The lower deck of a six-armed drone ties arms, legs and cargo together and carries the electronics.

Datum: centre; nose toward -y; arms every 60° from +x. Sizes in mm.

- Arm roots, 48 wide, from 117 to 177 out: M4 at 123 and 171, 18 to each side. Each arm lifts 65 N at 800.
- Six upright webs at 119, midway between arms: tabs 24 x 2.5.
- Leg frames: M4 at x = -40, 0, 40; y = ±100.
- Cargo posts: M3 at x = ±24; y = -219, -131; 98 N in all.
- M3 also at (±71, ±60), (±52, ±30), (±27, ±27), (±20, -194).
- Press nuts, 4.2 holes: (78, ±30), (-78, ±22), (±22, 57), (±16, -54).
- Leads pass down near y = 83 and up near y = -157.
- Bare circuits lie 5 above it.
- 100 a year.

Live circuits sit 5 mm above this plate, so I choose phenolic laminate, which insulates, and accept that a carbon plate of the same stiffness would be thinner and lighter. It is 3.5 mm thick and routed flat in one setting, holes included.

The outline is a hexagon, 126 mm from centre to flat, with a 48 mm ear under each arm root. Cargo hangs ahead of the hexagon, so a tongue runs out to 230 mm. Its sides start at the outer corners of the two front ears and taper to 70 mm, which braces it from both front arms.

Web slots are 2.7 mm wide, 0.2 mm over the tabs. A 36 x 9 mm slot at y = 83 and a 36 x 28 mm window at y = -157 pass the leads. Inner corners of the outline have a radius of 4 or 6 mm, against cracking.

CAD program (CadQuery, mm):

```python
"""Lower plate. Its tongue carries the payload and the contactor, and is braced from the ears of the two front arms."""

import math
import cadquery as cq

ARMS = 6
ARM_STEP = 360 / ARMS
CLEAR = {2.2: 2.6, 2.5: 2.9, 3: 3.4, 4: 4.5, 5: 5.5, 6: 6.6}  # clearance holes
PLATE_T, WEB_T = 3.5, 2.5
PLATE_APOTHEM = 126
PLATE_R = 6
ROOT_R = 117
ROOT_L = 60
ROOT_W = 48
ROOT_RING = 12
ROOT_SCREW_Y = 18
ROOT_SCREWS = [(x, y) for x in (ROOT_RING / 2, ROOT_L - ROOT_RING / 2) for y in (-ROOT_SCREW_Y, ROOT_SCREW_Y)]
WEB_APOTHEM = 119
WEB_TAB = 24
WEB_SLOT = WEB_T + 0.2
STANDOFFS = [(x, y) for x in (-71, 71) for y in (-60, 60)]
CABLE_SLOT = (36, 9)
CABLE_SLOT_Y = 83
TONGUE_WINDOW, TONGUE_WINDOW_Y = (36, 28), -157
LOWER_TONGUE = (70, 230)
LEG_Y = 100
BULKHEAD_TOP_X = (-40, 0, 40)
BAY_Y = -175
BAY_POSTS = [(x, y) for x in (-24, 24) for y in (-44, 44)]
CONTACTOR_Y = -194
CONTACTOR_SCREW_X = 20
POWER_POSTS = [(x, y) for x in (-52, 52) for y in (-30, 30)]
FLIGHT_POSTS = [(x, y) for x in (-27, 27) for y in (-27, 27)]
RADIOS = {"Cellular modem": ((78, 0), (40, 76, 20), (0, 30)), "Satellite receiver": ((-78, 0), (40, 60, 16), (0, 22)),
          "Video radio": ((0, 57), (60, 32, 18), (22, 0)), "Control receiver": ((0, -54), (44, 24, 12), (16, 0))}
PRESS_NUT_HOLE = 4.2


def turned_by(point, angle):
    x, y = point
    c, s = math.cos(math.radians(angle)), math.sin(math.radians(angle))
    return x * c - y * s, x * s + y * c


PLATE_SCREWS = [turned_by((ROOT_R + x, y), k * ARM_STEP) for k in range(ARMS) for x, y in ROOT_SCREWS]
BULKHEAD_SCREWS = [(x, y) for x in BULKHEAD_TOP_X for y in (-LEG_Y, LEG_Y)]
PAYLOAD_POSTS = [(x, BAY_Y + y) for x, y in BAY_POSTS]
RADIO_SCREWS = [(x + s * u, y + s * v) for (x, y), _, (u, v) in RADIOS.values() for s in (-1, 1)]
CONTACTOR_SCREWS = [(s * CONTACTOR_SCREW_X, CONTACTOR_Y) for s in (-1, 1)]


def plate_blank(width, reach, root):
    """A hexagon with an ear under each arm root, a slot for each web, and a tongue toward the nose whose side begins at root."""
    right = [root, (width / 2, -reach)]
    plate = cq.Workplane("XY").polygon(ARMS, 2 * PLATE_APOTHEM / math.cos(math.pi / ARMS)).extrude(PLATE_T)
    ears = cq.Workplane("XY").rect(2 * (ROOT_R + ROOT_L), ROOT_W).extrude(PLATE_T)  # a pair of opposite ears
    for k in range(ARMS // 2):
        plate = plate.union(ears.rotate((0, 0, 0), (0, 0, 1), k * ARM_STEP))
    tongue = (
        cq.Workplane("XY")
        .polyline([(0, 0), *[(-x, y) for x, y in right], *right[::-1]])
        .close()
        .extrude(PLATE_T)
    )
    plate = plate.union(tongue)
    plate = (
        plate.edges("|Z")
        .filter(lambda e: math.hypot(e.Center().x, e.Center().y) > ROOT_R + ROOT_L - 10)
        .fillet(4)
    )
    plate = (
        plate.edges("|Z")
        .filter(lambda e: math.hypot(e.Center().x, e.Center().y) < PLATE_APOTHEM + 20)
        .fillet(PLATE_R)
    )
    return (
        plate.polarArray(WEB_APOTHEM, ARM_STEP / 2, 360, ARMS)
        .slot2D(WEB_TAB + WEB_SLOT, WEB_SLOT, 90)
        .cutBlind(PLATE_T)
    )


LOWER_PLATE_HOLES = {CLEAR[4]: PLATE_SCREWS + BULKHEAD_SCREWS, CLEAR[3]: STANDOFFS + PAYLOAD_POSTS + POWER_POSTS + FLIGHT_POSTS + CONTACTOR_SCREWS,
                     PRESS_NUT_HOLE: RADIO_SCREWS}

plate = plate_blank(*LOWER_TONGUE, turned_by((ROOT_R + ROOT_L, -ROOT_W / 2), -ARM_STEP))
plate = plate.pushPoints([(0, CABLE_SLOT_Y)]).slot2D(*CABLE_SLOT).cutBlind(PLATE_T)
window = cq.Workplane("XY").rect(*TONGUE_WINDOW).extrude(PLATE_T).edges("|Z").fillet(8)
plate = plate.cut(window.translate((0, TONGUE_WINDOW_Y, 0)))
for d, places in LOWER_PLATE_HOLES.items():
    plate = plate.pushPoints(places).circle(d / 2).cutBlind(PLATE_T)

result = plate
```
